A gearhead stands upright in a robot's outer link, with its shaft pointing down into a belt wheel, and this part carries it and lets a fitter tighten the belt. From the shaft's axis, four posts with M4 threads stand at ±11 mm along the belt and ±36 mm across it. The gearhead has a 40 mm square flange, 4 mm thick, a 30 mm pilot, and two M4 screws, at opposite corners on a 46 mm circle, that are put in from above. The wheel turns 1 mm below your part, so nothing may hang down. The belt is set to about 95 N in each run, by moving the gearhead up to 2 mm either way. Another motor's case begins 32 mm from the axis along the belt, on the side away from the belt's far wheel. On the other side two 8 mm pillars rise past your part, their middles 29.5 mm from the axis along the belt and 31.5 mm to either side of it. Yearly quantity: 1,500.

The belt's two runs pull with about 190 N, which four clamped M4 screws hold by friction. A flat plate does the job: 44 × 86 mm, 4 mm thick, laser cut from S235, tapped, tumbled and zinc plated.

Four slots, 5 mm wide and 9 mm long, run along the belt and give the 2 mm either way. Moved 2 mm toward the pillars, the plate's edge still clears them by 1.5 mm. The gearhead's screws come from above, so the plate itself holds the threads. M4 gets nearly six turns in 4 mm of steel, and an M4 × 8 screw through the 4 mm flange ends flush with the underside, clear of the wheel.

The middle hole is 30.3 mm, an easy fit on the pilot: the gearhead's place is set by the belt's tension, so a close bore would gain nothing. All four holes of the 46 mm circle are tapped; the gearhead uses two of them, and can also be mounted a quarter turn round.

The model, in CadQuery:

```python
"""Tension plate."""

import cadquery as cq

SMALL_MOTOR_PILOT, SMALL_MOTOR_CIRCLE, SMALL_MOTOR_M = 30, 46, 4
TENSION_PLATE, TENSION_T, TENSION_SCREWS, TENSION_TRAVEL, TENSION_SLOT_W = (44, 86, 4), 4, (22, 72), 4, 5
PILOT_PLAY = 0.3

length, width, r = TENSION_PLATE

plate = (
    cq.Workplane("XY")
    .rect(length, width)
    .extrude(TENSION_T)
    .edges("|Z")
    .fillet(r)
)

pilot = cq.Workplane("XY").circle((SMALL_MOTOR_PILOT + PILOT_PLAY) / 2).extrude(TENSION_T)

tension_slots = (
    cq.Workplane("XY")
    .rarray(*TENSION_SCREWS, 2, 2)
    .slot2D(TENSION_TRAVEL + TENSION_SLOT_W, TENSION_SLOT_W)
    .extrude(TENSION_T)
)

motor_screws = (
    cq.Workplane("XY")
    .polarArray(SMALL_MOTOR_CIRCLE / 2, 45, 360, 4)
    .circle(SMALL_MOTOR_M / 2)
    .extrude(TENSION_T)
)

result = plate.cut(pilot).cut(tension_slots).cut(motor_screws)
```
